- Job: stop the top of an air shower's base tray from flexing beside the rubber mounts of a blower.
- The tray's top is a 1.2 mm sheet, open below. Datum: the middle of its underside; x across the tray, y along it.
- Side walls: inner faces at x = ±138.8; the top is flat to x = ±135.8.
- Mount nuts, 11 mm across flats: at y = ±150, x = -40 and 92.5. Going outward, the next nuts stand at y = ±320.
- One stiffener runs across the tray at y = 190, one at y = -190.
- The tray's lower edge is 53.8 mm below the datum.
- Load: a blower of about 16 kg on four mounts, so 40 N each, shaken at 2800 rpm (47 Hz).
- Hands meet this underside when the base is carried. 5 to 35 °C, indoors.
- Yearly need: 1200.

What counts here is stiffness, as 40 N a mount is little load but comes with a 47 Hz shake. A hat section, 14 mm high and 32 wide over its crown, has a second moment of area of over 2000 mm⁴. The 60 mm of flat 1.2 mm sheet that it covers has 60 x 1.2³ / 12 = 9. So 0.8 mm stainless 304 is enough.

Two feet of 14 mm lie on the tray's top and take the welds. With the hat's middle 40 mm from the mounts' line, the nearer foot ends 10 mm from it, and the nuts reach out 6.4 at most. The length of 246 mm spans most of the tray and ends 12.8 mm short of the bends at both sides.

The blank is a plain rectangle, laser-cut, with four parallel bends on the brake. Its long cut edges get a 0.2 mm chamfer by brush, because hands reach in here.

The model, in build123d:

```python
"""Plinth stiffener, for the base tray. Drawn upside down: z = 0 is the underside of the tray's top, and z points down from it.

The origin is the stiffener's own middle, which stands at y = 190 or -190 from the tray's datum.
"""

from build123d import *

EDGE_BREAK = 0.2  # on cut edges that a hand meets
T = 1
SEAM = 15
PLINTH_HAT_L = 246
HAT_W, HAT_H, HAT_FOOT, HAT_T = 32, SEAM - T, 14, 0.8  # section of the hat stiffeners


def folded(points, t, r=None):
    """Section of a folded or spun sheet. The points run along one face, the metal lies to their left; r is the inside radius."""
    face = [Vector(p) for p in points]
    ways = [(b - a).normalized() for a, b in zip(face, face[1:])]
    lefts = [Vector(-w.Y, w.X) for w in ways]
    back = [p + (a + b) * (t / (1 + a.dot(b))) for p, a, b in zip(face, lefts[:1] + lefts, lefts + lefts[-1:])]
    with BuildSketch() as section:
        Polygon(*face, *back[::-1], align=None)
        for k in range(1, len(face) - 1):
            outer, inner = (face[k], back[k]) if ways[k - 1].cross(ways[k]).Z > 0 else (back[k], face[k])
            fillet(section.vertices().sort_by_distance(inner)[0], r or t)
            fillet(section.vertices().sort_by_distance(outer)[0], (r or t) + t)
    return section.sketch


def break_edges(edges, size):
    """Brushed to a small chamfer; size 0 leaves them as the laser cuts them."""
    if size:
        chamfer(edges, size)


def cut_edges(part, t):
    """The long edges of a folded piece's cut faces, which are as wide as the sheet is thick."""
    narrow = part.faces().filter_by(GeomType.PLANE).filter_by(lambda f: 2 * f.area < t * f.outer_wire().length)
    return narrow.edges().filter_by(GeomType.LINE).filter_by(lambda e: e.length > SEAM)


def hat(length):
    """A stiffener along x that stands on z = 0."""
    leg = [(HAT_W / 2 - HAT_T, HAT_H - HAT_T), (HAT_W / 2 - HAT_T, 0), (HAT_W / 2 + HAT_FOOT, 0)]
    with BuildPart() as part:
        extrude(Plane.YZ * folded([(-y, z) for y, z in leg[::-1]] + leg, HAT_T, T), length / 2, both=True)
    return part.part


edge = EDGE_BREAK

with BuildPart() as part:
    add(hat(PLINTH_HAT_L))
    break_edges(cut_edges(part, HAT_T), edge)

result = part.part
```
